Under a floor robot, the right wheel's motor lies in a belly opening to be closed flush. From the robot's centre on the floor (x right as seen from below, which is the left as it runs; y forward, z up), the opening runs from x 56.5 to 123.2 (125.2 ahead of y 57), out to the belly's edge at radius 135 (the pushed-in bumper leaves room to 138), from y 25.2 to 67. Its rear edge steps forward to y 36 beyond x 85.5 and to y 41.3 beyond x 101.7. The belly is flat at z 10, dished by up to 4 mm within 39 mm of (87.5, 88.3), and rises at 23.5° outside radius 125.5. The hood above has bosses for 2.2 mm tapping screws at (64.2, 32.7), (71.6, 63.4) and (120.4, 59.9), ending at z 14.1, 16.9 and 18.3. The motor's sleeve, 27.7 mm across on an axis at y 47, z 32, swings 28° in a bearing at x 81 to 82.5 that is open below; this part must keep it in. 100,000 a year.

Two jobs meet here: a flush skin and the lower half of a bearing. One ABS moulding does both.

The skin is 2.5 mm thick and follows the belly's flat, dish and cone, so no edge stands out to catch on a sill. A gap of 0.25 mm to the chassis lets it drop into the opening. Outward it ends with the belly at radius 135, and only the third screw's cup reaches further, to 137.7.

Each screw head sits in its own cup, at z 12.6, 15.4 and 16.8, because the belly has a different height at each place. The cups leave 1.5 mm of plastic between the head and the hood's boss.

Inside stands a saddle, 1.6 mm thick and 25 mm long, with a 14.2 mm radius round the motor's axis. It clears the sleeve by about 0.4 mm. The sleeve turns freely but cannot drop out when the robot is lifted.

The model, in FreeCAD:

```python
"""Right wheel cover, in its place on the robot: y forward, z up from the floor.

It is drawn as the left cover and mirrored to minus x, so the brief's x is minus x here.
"""

import FreeCAD as App
import Part
from FreeCAD import Vector
from math import radians, sin, tan

COVER_T = 2.5
THIN = 1.6
LEAST_DRAFT = 0.6
CLEAR = 2.4
HEAD_ROOM = 4.7
R_NOSE = 135
BELLY = 10
RIM = 25
R_FLAT, SLOPE = 125.5, 23.5  # the belly rises on a cone outside this radius
WELL_X = (85.3, 109, 123.2)
COVER_X, COVER_Y = (56.7, 101.5, 123), (25.4, 36.2, 41.5, 66.8)
COVER_SCREWS = [(64.2, 32.7, 12.6), (71.6, 63.4, 15.4), (120.4, 59.9, 16.8)]  # x, y, seat of the head
ARM_R = 14.2
PIVOT_Y = 47
PIVOT_Z = 32
HOOD_X = (82.5, 85.6, WELL_X[1], 122.7)
BRUSH_AT = (87.5, 88.3)
DISH = (24, 34, 44)
DISH_DEPTH = 4


def outline(*corners):
    """A polygon through (x, y) corners; a third number rounds that corner."""
    points = [Vector(c[0], c[1], 0) for c in corners]
    bends = []
    for i, corner in enumerate(corners):
        p = points[i]
        if len(corner) == 3:
            radius = corner[2]
            back = (points[i - 1] - p).normalize()
            ahead = (points[(i + 1) % len(points)] - p).normalize()
            half = back.getAngle(ahead) / 2
            length = radius / tan(half)
            middle = p + (back + ahead).normalize() * (radius / sin(half) - radius)
            bends.append((p + back * length, middle, p + ahead * length))
        else:
            bends.append((p, p, p))
    edges = []
    for i, (start, middle, end) in enumerate(bends):
        edges.append(Part.LineSegment(bends[i - 1][2], start).toShape())
        if len(corners[i]) == 3:
            edges.append(Part.Arc(start, middle, end).toShape())
    return Part.Face(Part.Wire(edges))


def disc(diameter, x, y, start, end):
    """An upright cylinder from height start to height end."""
    return Part.makeCylinder(diameter / 2, end - start, Vector(x, y, start))


def spin(*corners):
    """Revolves a (radius, z) profile about z."""
    profile = outline(*corners).rotated(Vector(0, 0, 0), Vector(1, 0, 0), 90)
    return profile.revolve(Vector(0, 0, 0), Vector(0, 0, 1), 360)


def cover_plan():
    """The wheel cover."""
    x0, x1, x2 = COVER_X
    y0, y1, y2, y3 = COVER_Y
    return outline((x0, y0, 10), (WELL_X[0], y0), (WELL_X[0], y1), (x1, y1), (x1, y2), (x2, y2), (x2, 55), (x2 + 2, 57), (x2 + 2, y3), (x0, y3, 10))


def belly(lift=0):
    """All above the belly's skin: flat, coned at the edge, dished round the brush."""
    level, reach = BELLY + lift, 29
    body = spin((0, level), (R_FLAT, level), (R_FLAT + reach, level + reach * tan(radians(SLOPE))), (R_FLAT + reach, RIM + 2), (0, RIM + 2))
    dish = spin((0, level + DISH_DEPTH), (DISH[0], level + DISH_DEPTH, 18), (DISH[1], level + 0.5, 22), (DISH[2], level - 0.5), (DISH[2], 0), (0, 0))
    return body.cut(dish.translated(Vector(BRUSH_AT[0], BRUSH_AT[1], 0)))


def make_saddle():
    saddle_x = HOOD_X[0] - THIN
    top = PIVOT_Z - 7
    spread = (top - BELLY) * tan(radians(LEAST_DRAFT))  # the sides widen towards the belly
    y0, y1 = PIVOT_Y - 12.5, PIVOT_Y + 12.5
    across = Part.Face(Part.makePolygon([
        Vector(saddle_x, y0 - 1, top),
        Vector(HOOD_X[0], y0 - 1, top),
        Vector(HOOD_X[0] + spread, y0 - 1, BELLY),
        Vector(saddle_x - spread, y0 - 1, BELLY),
        Vector(saddle_x, y0 - 1, top),
    ])).extrude(Vector(0, y1 - y0 + 2, 0))
    along = Part.Face(Part.makePolygon([
        Vector(saddle_x - 1, y0, top),
        Vector(saddle_x - 1, y1, top),
        Vector(saddle_x - 1, y1 + spread, BELLY),
        Vector(saddle_x - 1, y0 - spread, BELLY),
        Vector(saddle_x - 1, y0, top),
    ])).extrude(Vector(THIN + 2, 0, 0))
    sleeve = Part.makeCylinder(ARM_R, THIN + 2, Vector(saddle_x - 1, PIVOT_Y, PIVOT_Z), Vector(1, 0, 0))
    return across.common(along).cut(sleeve).common(belly(COVER_T / 2))


def make_wheel_cover_left():
    cups = 6.6
    x, y, seat = COVER_SCREWS[2]
    part = cover_plan().extrude(Vector(0, 0, RIM - BELLY + 1)).translated(Vector(0, 0, BELLY - 1))
    part = part.common(disc(2 * R_NOSE, 0, 0, BELLY - 1, RIM))
    part = part.fuse(disc(cups - 0.2, x, y, BELLY - 1, RIM)).removeSplitter()
    part = part.cut(belly(COVER_T))
    for x, y, seat in COVER_SCREWS:
        part = part.fuse(disc(cups - 0.4, x, y, BELLY + 1, seat + 1.5))
        part = part.cut(disc(HEAD_ROOM - 0.2, x, y, BELLY - 1, seat))
    part = part.common(belly())
    for x, y, seat in COVER_SCREWS:
        part = part.cut(disc(CLEAR, x, y, BELLY, RIM))
    # the saddle that closes the hood's bearing round the motor sleeve
    return part.fuse(make_saddle()).removeSplitter()


piece = make_wheel_cover_left()

result = piece.mirror(Vector(0, 0, 0), Vector(1, 0, 0))
Part.show(result)
```
